The installer's earth conductor, 14 to 21 mm thick with an M10 lug, ends inside our battery cabinet on a part that must pass fault current on to a 50 mm² lead to the frame, also on an M10 lug. It lies flat on a galvanised steel plate, in a free area 150 mm wide and 80 mm high; from the middle of that area, the plate has M6 threads 48 mm to the left and right, and 18 mm clearance holes 18 mm to the left and right for the heads of two press-in M10 studs with 10.1 mm knurls. The battery can feed 2.5 kA into a fault, the room reaches 40 C, and 1,000 cabinets a year need one each.

The bar joins two lugs and the plate with as little resistance as possible, and carries current only in a fault.

- **Material and process:** ETP copper flat bar, 30 x 5 mm, is sold in this section. It needs only sawing to 120 mm and drilling.
- **Section:** beside a 10 mm stud hole (30 - 10) x 5 = 100 mm² remain, twice the 50 mm² of the frame lead.
- **Stud holes:** two of 10 mm, 36 mm apart, so that the knurls bite by 0.1 mm. With 23 mm washers on the studs, 13 mm stay free between them. The studs' heads sink into the plate's clearance holes, and the bar lies flat.
- **Fixing holes:** two of 6.6 mm, 96 mm apart, outside the lugs. Both screws press the copper onto the plate and earth it too.
- **Finish:** tumbled and tinned all over. Tin keeps the contacts sound and lessens corrosion between copper and zinc. An insulating coat would defeat the purpose.

The part in CadQuery (millimetres):

```python
"""Earth bar."""

import cadquery as cq

CLEAR = {4: 4.5, 5: 5.5, 6: 6.6, 8: 9, 10: 11}  # clearance holes, ISO 273 medium
BAR_W = 30
BAR_T = 5
BAR_STUD = 10
EARTH_L = 120
EARTH_W = BAR_W
EARTH_T = BAR_T
EARTH_STUD_X = (-18, 18)
EARTH_SCREW_X = (-48, 48)

# The XZ workplane faces -y, so the bar is extruded backwards to +y.
result = (
    cq.Workplane("XZ")
    .rect(EARTH_L, EARTH_W)
    .pushPoints([(x, 0) for x in EARTH_SCREW_X])
    .circle(CLEAR[6] / 2)
    .pushPoints([(x, 0) for x in EARTH_STUD_X])
    .circle(BAR_STUD / 2)
    .extrude(-EARTH_T)
)
```
